Design the front strut under a crusher's shaft bearing. It stands on the outer face of the side wall and leads bearing load down to the foot.

Heights are from the sole, depths from the frame's front.

- Shaft axis: depth 1035, height 1125 mm.
- Upper seat: a flat on the bearing's saddle, 278 mm from the axis, facing forward and 40 degrees below level.
- Lower seat: the foot flange, top 25.4 mm high, 139.7 mm wide.
- Anchor bolts M30 rise through that flange at depths 360, 835 and 1310 mm and must stay accessible.
- A 110 mm sight hole in the wall, at depth 820 and height 145 mm, stays free.
- A cover closes the space behind the strut from 520 mm up, its outer face 139.7 mm from the wall.
- Load: up to 250 kN downward per bearing at each bite, shared with the wall.
- Two per machine: 120 a year.

A vertical strut from the saddle's flat would come down at a depth of about 830 mm, on top of the middle anchor and across the sight hole. I lean it 20 degrees, so its foot lands at 486 to 513 mm, between the front and middle anchors and clear of both.

It is flat bar, 25.4 x 139.7 mm, as wide as the flange it stands on and flush with the cover's outer face. If the wall took nothing, the strut would carry 250 / cos 20° = 266 kN, or 266 000 / (25.4 × 139.7) = 75 MPa. Mild steel S235 bears that, and a weld along the wall keeps the bar from buckling.

Both ends are sawn at an angle to sit flat: 20 degrees off square at the foot and 30 at the saddle. The bar is 981 mm long overall. Nothing else needs cutting.

The part in OpenSCAD (millimetres):

```openscad
// Slant rib: the strut, laid along x. The origin is the rear edge of its foot, at depth 513 and height 25.4;
// x runs up the bar, y through its thickness toward the frame's front, z across its width.

$fn = 96;

T25 = 25.4;
RIB_W = 139.7;
SLANT_Y = 486;
SLANT = 20;
AXIS_Y = 1035;
AXIS_Z = 1125;
SADDLE_R = 278;
SADDLE_FLATS = [220, 270, 315];  // where the saddle's flats face, in degrees from rearward over the top; this bar meets the first

function polar(length, angle) = length * [cos(angle), sin(angle)];

function slope(run, angle) = run * tan(angle);

// How far a line from start, about the shaft's axis, runs to the saddle's flat that faces that way.
function reach(start, angle, flat) =
    (SADDLE_R - polar(1, flat) * start) / cos(flat - angle);

SLANT_W = T25 / cos(SLANT);
SLANT_MITRE = 270 - SLANT - SADDLE_FLATS[0];

module cut_plate(thickness, points) {
    linear_extrude(height = thickness)
        polygon(points);
}

length = reach([SLANT_Y + SLANT_W - AXIS_Y, T25 - AXIS_Z], 90 - SLANT, SADDLE_FLATS[0]);
thickness = T25;
start = -SLANT;
end = SLANT_MITRE;

cut_plate(RIB_W, [
    [0, 0],
    [length, 0],
    [length + slope(thickness, end), thickness],
    [slope(thickness, start), thickness]
]);
```
